- First reduction of the lift drive in a toy robot. It must also hold the raised body when the motor is off.
- Datum: the motor's front face, measured along its shaft, in mm.
- Motor: 2 mm knurled shaft that projects 9.4. The gearbox wall in front of it ends at 1.8.
- Wheel: acetal, 22 straight teeth, module 0.5, 3.6 thick, 6 in tip radius. Its axis crosses at 8.4 along the shaft and 8.5 away from it.
- Ratio: 22:1.
- Speed: 7,300 rpm in use, 11,000 free, in runs of about two seconds.
- Motor torque: 1.7 mN m in use, 5 mN m stalled.
- Greased for life; 100,000 a year.

A ratio of 22:1 on 22 teeth means a single start. The wheel's pitch radius is 5.5 mm, so the 8.5 mm centre distance leaves a 6 mm pitch diameter for the worm. Its lead angle is then atan(1.57 / 18.85) = 4.8 degrees. Greased nylon on acetal has a friction angle of roughly 6 to 8 degrees, so the wheel can't drive the worm back and the body stays up.

Stalled, the wheel's teeth see about 5 × 22 × 0.35 / 5.5 = 7 N, little enough for plastic. The straight teeth touch the worm only at a point, so wear is to be tested.

The worm is 11 mm long. The wheel dips into it for only 3.2 mm either side of the crossing, so the ends never engage. A blind 1.95 mm bore, 7 mm deep, grips 6.5 mm of shaft and leaves about 1.4 mm of wall under the thread. The mould parts along the axis, which frees the thread without unscrewing; a side core forms the bore.

The model, in CadQuery:

```python
"""Worm. One right-hand start; z = 0 lies under the worm wheel."""

import math
import cadquery as cq

PINION_BORE = 1.95
WORM_MODULE = 0.5
WORM_D = 6
WORM_L = 11

lead, half = math.pi * WORM_MODULE, WORM_L / 2
tip, root, slope = WORM_D / 2 + WORM_MODULE * 0.9, WORM_D / 2 - 1.2 * WORM_MODULE, math.tan(math.radians(20))
width = [(r, lead / 4 + 0.04 + (r - WORM_D / 2) * slope) for r in (root, tip + 0.1)]
helix = cq.Wire.makeHelix(lead, 8 * lead, WORM_D / 2)
groove = (
    cq.Workplane("XZ")
    .polyline([(r, -w) for r, w in width] + width[::-1])
    .close()
    .sweep(helix, isFrenet=True, transition="transformed")
    .translate((0, 0, -4 * lead))
)
bore = cq.Workplane("XY", origin=(0, 0, -half)).circle(PINION_BORE / 2).extrude(half + 1.5)

worm = (
    cq.Workplane("XY")
    .cylinder(WORM_L, tip)
    .rotate((0, 0, 0), (0, 0, 1), 45)
    .cut(groove)
    .cut(bore)
)

result = worm
```
